- The part closes three sides of a diesel tank on an orchard vehicle. The tank must hold 22 litres with some room to expand.
- Mating piece: a folded strip 310 mm wide that forms floor, one end wall and top. Floor and top are 495 mm apart inside. They run 161 mm from the end wall's inner face to their free edges. The inside bend radius is 2.5 mm.
- Two fuel nipples with 5 mm bore and 16 mm feet go on one of the two narrower sides, square to the end wall: the left one, seen from the strip's free edges towards its end wall, floor down. They sit 78 mm from the end wall's inner face, 57.5 and 117.5 mm above the floor's inner face.
- Pressure: 0.05 bar above the fuel's own head.
- Vibration, rain, splashed diesel.
- 120 a year.

Both narrower sides and the missing end wall come from one blank, folded twice into a U. That leaves no weld in the two upright corners. The sheet is 2.5 mm S235, laser-cut, welded and painted black.

The U is 300 mm wide outside, so the strip stands out 5 mm on each side. At the closed end it stands out 3.75 mm. These lips give a fillet weld that can be reached from outside. The shell is 495 mm high and fits between floor and top; its free corners are rounded by 2.5 mm to sit in the strip's bends.

Inside it holds 295 x 155 x 495 mm = 22.6 litres. With 9 kPa at the floor, the 295 mm end panel sees at most p b² / 2t² = 63 MPa. Two 5 mm holes match the nipples' bores.

CAD program (build123d, mm):

```python
"""Fuel tank shell."""

import functools
from build123d import *

TANK_W = 300
TANK_H = 500
TANK_T = 2.5
TANK_LIP = 5
FUEL_TANK = (-88, 166)
NIPPLE_Z = (60, 120)
FUEL_NIPPLE = (8, 5, 30)
S235 = "mild steel S235"
BLACK = "black paint"


def outline(*corners):
    """A polygon; a corner (x, y, r) is rounded with r."""
    with BuildSketch() as flat:
        with BuildLine():
            Polyline(*[corner[:2] for corner in corners], close=True)
        make_face()
        for x, y, radius in (corner for corner in corners if len(corner) == 3):
            fillet(flat.vertices().sort_by_distance((x, y, 0))[0], radius)
    return flat.sketch


def offset_line(points, by):
    """The polyline moved to its left."""
    normals = [(Vector(b) - Vector(a)).normalized().rotate(Axis.Z, 90) for a, b in zip(points, points[1:])]
    return [tuple(Vector(p) + (m + n) * (by / (1 + m.dot(n))))[:2] for p, m, n in zip(points, normals[:1] + normals, normals + normals[-1:])]


def folded(points, t, radius=None):
    """Section of a sheet folded along a centre line; the inside radius is one thickness unless given."""
    radius = radius or t
    turns = [(Vector(b) - Vector(a)).cross(Vector(c) - Vector(b)).Z for a, b, c in zip(points, points[1:], points[2:])]
    faces = []
    for side in (1, -1):
        line = offset_line(points, side * t / 2)
        faces.append([line[0], *[(*p, radius + t * (turn * side < 0)) for p, turn in zip(line[1:], turns)], line[-1]])
    return outline(*faces[0], *reversed(faces[1]))


def holes(plane, diameter, *points, depth=4000, start=None):
    """Holes square to a plane: right through, or from start to depth."""
    with Locations(*[plane * Pos(x, y, 0 if start is None else start + depth / 2) for x, y in points]):
        Cylinder(diameter / 2, abs(depth), mode=Mode.SUBTRACT)


PIECES = {}


def named(part, name, entry):
    part.label, PIECES[name] = name, entry
    return part


def piece(entry):
    """Enters the piece that a make_ function gives in the parts list, under the function's name."""
    def enter(make):
        folder = make.__name__.removeprefix("make_")
        listed = entry if "bought" in entry else {"folder": folder, **entry}
        return functools.cache(lambda: named(make(), folder.replace("_", " ").capitalize(), listed))
    return enter


def made(material, finish):
    return piece({"material": material, "finish": finish})


def tank_shell(length, *nipples):
    """Both sides and one end of a tank, between the strip's floor and top. z = 0 is the floor's underside, TANK_T below its inner face; the inner face of the strip's end wall is at y = length / 2 - TANK_LIP."""
    x, y = (TANK_W - TANK_T) / 2, length / 2 - TANK_LIP
    with BuildPart() as shell:
        extrude(folded([(-x, y), (-x, -y), (x, -y), (x, y)], TANK_T), TANK_H, dir=(0, 0, 1))
        inside = outline((-length, TANK_T), (length / 2 - TANK_LIP, TANK_T, TANK_T), (length / 2 - TANK_LIP, TANK_H - TANK_T, TANK_T), (-length, TANK_H - TANK_T))
        extrude(Plane.YZ * inside, TANK_W, both=True, mode=Mode.INTERSECT)
        for (_, bore, _), z in zip(nipples, NIPPLE_Z):
            holes(Plane.YZ, bore, (0, z), start=0, depth=-TANK_W)
    return shell.part


@made(S235, BLACK)
def make_fuel_tank_shell():
    return tank_shell(FUEL_TANK[1], FUEL_NIPPLE, FUEL_NIPPLE)


result = make_fuel_tank_shell()
```
